In a wall charger, the electronics plug onto the supply terminals. This contact joins one supply wire to one blade.

Datum: centre of the blade, on top of the plastic rails that carry the contact; z points toward the blade.

- Blade: 2 mm thick in x, 9 mm wide in y. Its tip reaches down to z 21.5, or 15.5 for earth.
- Peg: 2.8 mm, at y 10.5.
- Wire clamp: a cage with a window 8 mm wide, from y -22 to -34. Its M5 screw presses on the contact from above; the wire, to 16 mm², is drawn up against the underside at z 7.5.
- A plastic cross wall passes over the contact at y -14, just above z 1.2.
- Room: 24 mm between barriers, ceiling at z 32.5.
- 32 A continuously, 400 V; blades may enter slightly off centre.
- 200,000 a year.

The contact must be both conductor and spring, so it is CuCr1Zr strip, stamped and bent in a progressive die and silvered. At 200,000 a year one strip part is cheaper than a terminal with a separate spring.

The strip is 1.2 mm thick. The tail is 7.6 mm wide to pass the 8 mm window, which gives 9.1 mm², or 3.5 A/mm² at 32 A. It runs flat under the cross wall, then steps up so that its underside lies at 7.5 mm, above the wire.

Two jaws, 12 mm wide, rise from the base and lean inward by 11.2 degrees. They are drawn free, without the blade, 1 mm apart at a throat 26.5 mm up, so even the shorter blades pass it by 5 mm. Above it they flare to a mouth about 6.3 mm wide, which catches a blade that comes in off centre.

With a free throat of 2 mm, the jaws would only touch the 2 mm blade, without force, and the contact would overheat. At 1 mm, the blade spreads each jaw by 0.5 mm. With the base bending along, a jaw gives about 23 N/mm, so it presses with about 12 N; at its root that is 12 × 26 / 2.88 = 108 MPa, which the strip bears easily.

Inside bend radii are one strip thickness. The 3 mm peg hole lies beyond the jaws, out of the current's path.

CAD program (FreeCAD, mm):

```python
"""Spring contact."""

import FreeCAD as App
import Part
from FreeCAD import Vector
from math import cos, radians, sin

T = 2.5
CAGE_FLOOR = 2.5
CAGE_LIFT = 6
STRIP_T, TAIL_W, TAIL, STEP_Y, PEG_Y, PEG_HOLE = 1.2, 7.6, (-34, 15), -15.5, 10.5, 3
JAW_W, JAW_ROOT, JAW_BEND, FLARE_BEND, FLARE_L = 12, 4, 101.2, 45, 4
THROAT = 1  # between the free jaws; the 2 mm blade spreads them
JAW_L = (JAW_ROOT + 3 * STRIP_T * sin(radians(JAW_BEND)) - 2 * STRIP_T - THROAT / 2) / -cos(radians(JAW_BEND))
CONTACT_Z = T + 1
TAIL_Z = T + CAGE_FLOOR + CAGE_LIFT
RISER_L = TAIL_Z - CONTACT_Z - 3 * STRIP_T
BEND_R = 1.5 * STRIP_T


def strip(start, along, lengths, bends):
    """Profile of a bent strip: straights with a bend after each but the last, positive bends go up."""

    def heading(angle):
        return along * cos(radians(angle)) + Vector(0, 0, 1) * sin(radians(angle))

    sides, starts, ends = [], [], []
    for side in (STRIP_T / 2, -STRIP_T / 2):
        edges = []
        p, angle = start, 0
        starts.append(p + heading(90) * side)
        for length, bend in zip(lengths, bends + (0,)):
            q = p + heading(angle) * length
            shift = heading(angle + 90) * side
            edges.append(Part.makeLine(p + shift, q + shift))
            if bend:
                inward = angle + (90 if bend > 0 else -90)
                centre = q + heading(inward) * BEND_R
                radius = BEND_R - side if bend > 0 else BEND_R + side
                points = [centre - heading(inward + bend * t) * radius for t in (0, 0.5, 1)]
                edges.append(Part.Arc(*points).toShape())
                p = centre - heading(inward + bend) * BEND_R
                angle += bend
        ends.append(q + shift)
        sides.append(edges)
    outline = sides[0] + [Part.makeLine(ends[0], ends[1])] + sides[1][::-1] + [Part.makeLine(starts[1], starts[0])]
    return Part.Face(Part.Wire(outline))


jaw = strip(
    Vector(0, -JAW_W / 2, STRIP_T / 2),
    Vector(1, 0, 0),
    (JAW_ROOT, JAW_L, FLARE_L),
    (JAW_BEND, -FLARE_BEND),
).extrude(Vector(0, JAW_W, 0))
other_jaw = jaw.mirror(Vector(0, 0, 0), Vector(1, 0, 0))

# the tail steps up over the wire
tail = strip(
    Vector(-TAIL_W / 2, TAIL[1], STRIP_T / 2),
    Vector(0, -1, 0),
    (TAIL[1] - STEP_Y, RISER_L, STEP_Y - 2 * BEND_R - TAIL[0]),
    (90, -90),
).extrude(Vector(TAIL_W, 0, 0))

peg_hole = Part.makeCylinder(PEG_HOLE / 2, 3 * STRIP_T, Vector(0, PEG_Y, -STRIP_T))

result = jaw.multiFuse([other_jaw, tail]).cut(peg_hole).removeSplitter()
Part.show(result)
```
